All the heavy and electric parts of an unmanned boat stand on one floor. x runs aft from its front edge, y from the centreline; mm.

- Two bearers, 30 wide, at y = ±195, from x = 40 to 715; screws of 4 mm at x = 65, 380, 695.
- Hull: 577 wide inside at the floor's underside.
- Two batteries, 12.5 kg each, 330 across the boat, centred at x = 110 and 305; each is held by a 25 wide strap passing under the floor.
- Units with feet 5 thick, held by 4.2 × 16 screws at (423, 172), (527, 172), (545, 72), (545, 144), (640, 76), (640, 188), (460, −197), (460, −73), (565, −178), (565, 58), (665, −178), (665, 58).

The bilge below is damp. The last unit ends at x = 690. 30 a year.

Marine plywood holds screws anywhere, insulates, and is light for its stiffness. Laser cutting makes the outline and slots; the twelve pilot holes are drilled in a jig, so their positions need no marking out.

Thickness follows from the screws. A 16 mm screw through a 5 mm foot goes 11 mm deep, so 12 mm board gives it full grip without a point sticking out below. For strength that is ample. The batteries' 245 N over a 360 mm span bends a 390 mm length of board with about 1.2 MPa.

The board is 715 × 560 mm, which leaves about 8 mm to the hull on each side. Four slots of 39 × 12 mm, at y = ±166, lie at the batteries' ends and let the straps pass straight down. The six holes over the bearers are countersunk for the wood screws. The corners are rounded to 12 mm, and varnish seals the faces and cut edges.

The part in CadQuery (millimetres):

```python
"""Floor board. Its front edge lies at x = 250 here, so each x is 250 more than in the brief; its top is z = 0."""

import cadquery as cq

BOTH = (-1, 1)
CLEAR = {3: 3.4, 4: 4.5, 5: 5.5, 6: 6.6, 8: 9, 10: 10.5}  # clearance holes
BEARER_Y = 195
FLOOR_X = (250, 965)
FLOOR_HALF = 280
PLY = 12
FLOOR_SCREWS = [(x, side * BEARER_Y) for x in (315, 630, 945) for side in BOTH]
BATTERY = (175, 330, 220)
BATTERY_X = (360, 555)
STRAP = 25
BOX_AT = (865, -60)
BOX_FEET = [(i * 50, j * 118) for i in BOTH for j in BOTH]
DRIVER_AT = (710, -135)
DRIVER_FEET = [(0, j * 62) for j in BOTH]
FUSE_AT = (725, 172)
CONTACTOR_AT = (795, 108)
FUSE_BLOCK_AT = (890, 132)
FUSE_FEET, CONTACTOR_FEET, FUSE_BLOCK_FEET = [(i * 52, 0) for i in BOTH], [(0, j * 36) for j in BOTH], [(0, j * 56) for j in BOTH]


def floor_fixings():
    """Where wood screws hold the electric parts."""
    parts = ((FUSE_AT, FUSE_FEET), (CONTACTOR_AT, CONTACTOR_FEET), (FUSE_BLOCK_AT, FUSE_BLOCK_FEET), (DRIVER_AT, DRIVER_FEET), (BOX_AT, BOX_FEET))
    return [(x + u, y + v) for (x, y), feet in parts for u, v in feet]


board = (
    cq.Workplane("XY")
    .moveTo(sum(FLOOR_X) / 2, 0)
    .rect(FLOOR_X[1] - FLOOR_X[0], 2 * FLOOR_HALF)
    .extrude(-PLY)
    .edges("|Z")
    .fillet(12)
    .pushPoints([(x, side * (BATTERY[1] / 2 + 1)) for x in BATTERY_X for side in BOTH])
    .slot2D(STRAP + 14, 12)
    .cutBlind(-PLY)
    .pushPoints(floor_fixings())
    .circle(1.4)
    .cutBlind(-PLY)
    .pushPoints(FLOOR_SCREWS)
    .cskHole(CLEAR[4], 2 * 4.2, 90)
)

result = board
```
